Design the sheet for an 8 mm high motor core; we build 1,500 cores a year. All sizes are from the core's axis.

The core bonds onto a 57.42 mm seat with one keyway, 4 mm wide and 0.9 deep. Outside it turn 42 magnets with their faces on an 81.6 mm circle; the air gap should be 0.3 mm. The winding needs 36 teeth. Each takes one layer of wire 8.66 mm long radially, over 0.2 mm of insulation on every slot surface, and a winding needle must pass between the tooth tips. A tooth carries about 32 µWb, reversing at 800 Hz in cruise, and half of it returns each way behind the tooth. Peak torque is 3.3 N m. Damp air gets in, and cost matters more than the last watt.

At 800 Hz the core must be thin, insulated sheet. I choose M270-35A: thinner steel would lose less, but 0.35 mm keeps the count at 22 per core. A progressive die cuts it, and a phosphate film separates the sheets. The cut edges are bare steel. The slot insulation and the bond cover most of them, but the pole faces would rust in the damp air, so the finished core needs a film of epoxy wiped on them; at 0.03 mm it leaves 0.27 mm of the air gap free.

Teeth 2.6 mm wide give 2.6 × 22 × 0.35 = 20 mm² and 1.6 T. The yoke, from 57.5 to 60.8 mm, is 1.65 wide and carries half the flux at about 1.3 T. The tips begin at radius 39.5 mm, which leaves 8.7 mm for the wire between insulated faces. They are 4.8 wide to gather flux and still leave about 1.7 mm for the needle once coated. The 81 mm outside gives the 0.3 gap.

One key, 3.8 wide and 0.7 high, sets the angle and backs up the bond. Corners inside the pole faces have 0.2 mm radii for the punches.

The model, in CadQuery:

```python
"""Stator lamination."""

from math import hypot
import cadquery as cq

KEYWAY_W, KEY_ANGLE = 4, 180
TEETH, STATOR_D, TIP_W, TIP_X = 36, 81, 4.8, 39.5
TOOTH_W, YOKE_D, STATOR_BORE, PUNCH_R = 2.6, 60.8, 57.5, 0.2
KEY_W, KEY_H = KEYWAY_W - 0.2, 0.7
SHEET_T = 0.35

teeth = (
    cq.Workplane("XY")
    .polarArray((STATOR_BORE / 2 + TIP_X) / 2, 0, 360, TEETH)
    .rect(TIP_X - STATOR_BORE / 2, TOOTH_W)
    .extrude(SHEET_T)
)
tips = (
    cq.Workplane("XY")
    .polarArray(TIP_X + TOOTH_W / 2, 0, 360, TEETH)
    .rect(TOOTH_W, TIP_W)
    .extrude(SHEET_T)
)
key = (
    cq.Workplane("XY")
    .polarArray(STATOR_BORE / 2, KEY_ANGLE, 360, 1)
    .rect(2 * KEY_H, KEY_W)
    .extrude(SHEET_T)
)

lamination = (
    cq.Workplane("XY")
    .circle(YOKE_D / 2)
    .extrude(SHEET_T)
    .union(teeth)
    .union(tips)
    .intersect(cq.Workplane("XY").circle(STATOR_D / 2).extrude(SHEET_T))
    .cut(cq.Workplane("XY").circle(STATOR_BORE / 2).extrude(SHEET_T))
    .union(key)
)


def is_punched_corner(edge):
    c = edge.Center()
    return abs(c.y) > PUNCH_R and hypot(c.x, c.y) < STATOR_D / 2 - PUNCH_R


result = lamination.edges("|Z").filter(is_punched_corner).fillet(PUNCH_R)
```
